The mast joins the battery housing of a flying camera to the stabilised head below, and hangs in a gimbal. Heights count from its lower end, angles from the first screw.

Both ends sit in collars bored 38.3 mm, whose floors are 340 mm apart. Each collar has four M5 screws, 90° apart and 18 mm from its floor; they enter the mast by up to 6 mm. The gimbal's hub, also bored 38.3 mm, clamps round it, with one M5 locking screw at 84 mm and 63°. Two fibre leads enter through a 10 mm hole in the lower collar, at 8 mm and 45°, and run down inside; a 6.5 mm supply lead comes down from the top.

The head weighs 11.6 kg, with its centre up to 396 mm below the mast. It can be thrown sideways at 1 g. Keep the mast light. 20 a year.

A stock 6061 tube, 1 1/2 x 1/4 inch, does nearly everything here: 38.1 mm outside leaves 0.2 mm of play in collars and hub, and the 25.4 mm bore passes all the leads. It only needs sawing to 340 mm, drilling and tapping.

The threads choose the wall. 6.35 mm gives an M5 thread nearly eight turns, so no inserts or nuts are needed inside. A 3.2 mm wall would save about 0.26 kg but leave four turns.

Bending is mild. The sideways force is 11.6 x 9.81 = 114 N, which makes 114 x 0.48 = 55 N m at the locking screw. With that hole taken off, the section modulus is about 3,800 mm³, so the stress is 14 MPa.

The 10 mm fibre hole lies inside the lower collar, below the cross screws, where the collar backs up the tube.

The model, in OpenSCAD:

```openscad
// Mast.

$fn = 96;

PAN_Z = 381;  // top of the pan ring
GIMBAL_Z = 489;
CARRIER_YAW = 20;
PAN_FLANGE_T = 9;
MAST_D = 38.1;
MAST_WALL = 6.35;
COLLAR_SEAT = 6;
CROSS_SCREW_Z = 24;
FIBRE_HOLE = 10;
FIBRE_HOLE_Z = 14;
FIBRE_HOLE_ANGLE = 45;
COLLAR_ANGLE = 137;
TRAY_Z = 742;
HUB_LOCK_Z = -9;  // a cross screw into the mast sets the hub's height and angle, and carries the mast if the clamp relaxes

COLLAR_Z = PAN_Z + PAN_FLANGE_T;
MAST_LONG = TRAY_Z - COLLAR_Z - 2 * COLLAR_SEAT;
CROSS_ANGLES = [0, 90, 180, 270];

eps = 0.1;

module radial(d_outside, z, angle, d, depth = 8)
    rotate([0, 0, angle])
        translate([d_outside / 2 - depth, 0, z])
            rotate([0, 90, 0])
                cylinder(d = d, h = depth + eps);

module mast_holes() {
    for (z = [CROSS_SCREW_Z - COLLAR_SEAT, MAST_LONG - CROSS_SCREW_Z + COLLAR_SEAT], a = CROSS_ANGLES)
        radial(MAST_D, z, a, 5);
    radial(MAST_D, FIBRE_HOLE_Z - COLLAR_SEAT, FIBRE_HOLE_ANGLE, FIBRE_HOLE);
    radial(MAST_D, GIMBAL_Z + HUB_LOCK_Z - COLLAR_Z - COLLAR_SEAT, CARRIER_YAW + 180 - COLLAR_ANGLE, 5);
}

module mast()
    difference() {
        linear_extrude(MAST_LONG)
            difference() {
                circle(d = MAST_D);
                circle(r = MAST_D / 2 - MAST_WALL);
            }
        mast_holes();
    }

mast();
```
